- Stiffens a drone's core across its width, over one pair of landing-leg brackets.
- Datum: the spar's middle, x across the aircraft.
- It stands between two flat plates whose inner faces are 84 mm apart. All plate holes lie on one line: 6.6 mm at x ±120 and ±205, where M6 leg bolts run through the full height, and 5.5 mm at x ±85.
- Spacer tubes of 12 mm diameter go round the leg bolts, between the plates.
- Hard landing, on each side: the bracket pushes up with 7.3 kN at x 205 and pulls down with 4.8 kN at x 120. The load enters the core near x ±100.
- Leads cross the spar at x ±45, mid-height, in grommets that need 40 mm holes.
- Room: 450 mm long, 30 mm deep.
- 200 a year.

The plates take the bending; the spar has to hold them apart and carry the shear. A channel does both and gives flanges to bolt to. I cut it from 1.5 mm 5052 sheet, which bends to a 1.5 mm inside radius, and fold it 84 mm high with 26 mm flanges.

The largest shear, 7.3 kN, lies between the two leg bolts. Over 84 × 1.5 mm of web that is 58 MPa, so the web stays whole there. The 40 mm lead holes sit at x ±45, inside the points where the load leaves, and a level landing puts little shear there.

All bolt holes run down the middle of the flanges, 13 mm from the web's face, which leaves room for the 12 mm spacers. The holes at x ±85 are 6.4 mm, for M5 clinch nuts, because nobody can hold a loose nut inside the closed core. The length is 436 mm.

The part in FreeCAD (millimetres):

```python
"""Cross spar."""

import FreeCAD as App
import Part
from FreeCAD import Vector

CORE_H = 84
SHEET_T, SHEET_R, FLANGE = 1.5, 1.5, 26
FLANGE_SCREW = (85, 200)
CROSS_L, LEG_BOLT_X = 436, (120, 205)
WAY_X = 45
WAY_D = 40
CLEAR = {3: 3.4, 4: 4.5, 5: 5.5, 6: 6.6, 8: 9}


def rounded_block(length, width, bottom, radius):
    """A block along x, centred on y = 0, with its two long bottom edges rounded."""
    block = Part.makeBox(length, width, FLANGE, Vector(-length / 2, -width / 2, bottom))
    edges = [e for e in block.Edges
             if abs(e.CenterOfMass.z - bottom) < 1e-6 and abs(e.Length - length) < 1e-6]
    return block.makeFillet(radius, edges)


CLINCH_HOLE = {3: 4.2, 4: 5.4, 5: 6.4, 6: 8.7}


def paired(*sizes):
    """Holes (place, diameter) on both sides of a spar's middle."""
    return [(s * x, diameter) for x, diameter in sizes for s in (-1, 1)]


CROSS_SPAR = dict(length=CROSS_L, ways=paired((WAY_X, WAY_D)), bolts=paired(*[(x, CLEAR[6]) for x in LEG_BOLT_X], (FLANGE_SCREW[0], CLINCH_HOLE[5])))  # its web is whole over the legs


def spar(length, bolts, ways):
    """A channel along x; its web lies on z = 0 and its flanges rise."""
    outer = SHEET_R + SHEET_T
    channel = rounded_block(length, CORE_H, 0, outer).cut(
        rounded_block(length, CORE_H - 2 * SHEET_T, SHEET_T, SHEET_R))
    holes = []
    for x, diameter in ways:
        holes.append(Part.makeCylinder(diameter / 2, 10, Vector(x, 0, -5)))
    for x, diameter in bolts:
        holes.append(Part.makeCylinder(diameter / 2, 2 * CORE_H, Vector(x, -CORE_H, FLANGE / 2), Vector(0, 1, 0)))
    return channel.cut(holes)


result = spar(**CROSS_SPAR)
Part.show(result)
```
